The tow bar of an aircraft trolley steers both front wheels through one lever under the front beam, which swings ±15° about an upright shoulder screw, 20 mm across and 16 mm long. Measured along the lever from that pivot, stops touch its sides at 60 mm, an M8 shoulder screw for the track rod stands on it at 235 mm, and the tow bar's cross pin lies at 370 mm between two cheeks, 70 mm long, which the tow bar's eye needs 50 mm apart. At full lock someone may lean with 1 kN across the end of the 1.5 m tow bar; 20 are needed a year.

The hard case is the lean at full lock. From the stop to the end of the tow bar is 1500 + 370 − 60 = 1810 mm, so the lever sees 1.81 kN m sideways.

A flat bar on its broad face is strong in that direction. The cheeks want 50 mm between them, so I make the bar 50 mm wide and weld them to its flanks. At 15 mm thick it has 15 × 50² / 6 = 6250 mm³, which gives 290 MPa: too much for S235, within S355. The thickness also leaves 1 mm of play on the 16 mm shoulder.

The bar is sawn to 430 mm, which gives the cheeks their full length in front and 25 mm behind the pivot. It needs two holes: 20.2 mm for the pivot, and an M8 thread right through for the track rod's screw. The sawn ends are broken by 0.3 mm.

The model, in CadQuery:

```python
"""Steering lever."""

import cadquery as cq

EDGE_BREAK = 0.3
FLAT = 9.5
LEVER_BAR = 50
STEERING_ARM = 235
DRAWBAR = 370
CLEVIS = (70, 62, 10)
LEVER_DEPTH = 15
PIVOT = (20, 16)


def make_steering_lever():
    length = DRAWBAR + CLEVIS[0] / 2 + LEVER_BAR / 2
    return (
        cq.Workplane("XY", origin=(0, LEVER_BAR / 2 - length / 2, FLAT - LEVER_DEPTH))
        .box(LEVER_BAR, length, LEVER_DEPTH, centered=(True, True, False))
        # All round both sawn ends of the bar.
        .faces("<Y or >Y")
        .edges()
        .chamfer(EDGE_BREAK)
        .copyWorkplane(cq.Workplane("XY", origin=(0, 0, FLAT)))
        .hole(PIVOT[0] + 0.2)
        .pushPoints([(0, -STEERING_ARM)])
        .hole(8)
    )


result = make_steering_lever()
```
